A station of about 1.6 t rolls on four swivel castors under the corners of a welded frame of 50 mm square tube. Design the piece that joins one castor to the frame.

1. Datum: the frame's outer corner. An upright post, 50 mm square and open at its foot, stands in it. Tubes run along both sides from the post, 50 mm wide, with flat undersides level with its foot.
2. The castor's swivel axis lies 70 mm in from both sides. Its top plate is 96 mm square and 5 mm thick, with four holes for M8 bolts on a 72 mm square.
3. At least three of the four bolts lie under the post or a tube, so no nut can be reached there from above.
4. One castor may carry 6 kN, and its wheel touches the floor up to 35 mm from the swivel axis.
5. The castor must be replaceable. Floors are wet.
6. Yearly need: 160.

Since nuts can't be reached above the tubes, the threads have to be in the pad itself. That sets its thickness: an M8 × 16 bolt through the castor's 5 mm plate reaches 11 mm up, so a 12 mm plate takes the whole thread and the bolt stops short of the tube.

The pad is a 120 mm square, centred on the swivel axis. It reaches from 10 to 130 mm from each side, so it overlaps both tubes by 40 mm for welding and extends 12 mm past the castor's plate all round.

The axis lies 20 mm inside the tubes' inner edges. With the wheel trailing inward the lever is 55 mm. Even if one tube carried it all, on the 80 mm of the pad's width that lies under it, 6,000 × 55 / (80 × 12² / 6) = 172 MPa, which S235 bears.

The outline, with 8 mm corners, is laser-cut. The four holes are drilled and tapped, and masked when the frame is painted.

The model, in build123d:

```python
"""Castor pad. The origin is on the swivel axis, 70 mm in from both sides of the frame's corner, at the pad's underside; z points up to the tubes."""

from build123d import *

CASTOR_PAD = 120
CASTOR_PAD_T = 12
CASTOR_BOLTS = 72
SIDES = (-1, 1)


def corners(dx, dy, about=(0, 0)):
    return [(about[0] + i * dx / 2, about[1] + j * dy / 2) for i in SIDES for j in SIDES]


def holes(d, points):
    """Round holes in the open sketch."""
    with Locations(*points):
        Circle(d / 2, mode=Mode.SUBTRACT)


with BuildPart() as pad:
    with BuildSketch():
        RectangleRounded(CASTOR_PAD, CASTOR_PAD, 8)
        holes(8, corners(CASTOR_BOLTS, CASTOR_BOLTS))
    extrude(amount=CASTOR_PAD_T)

result = pad.part
```
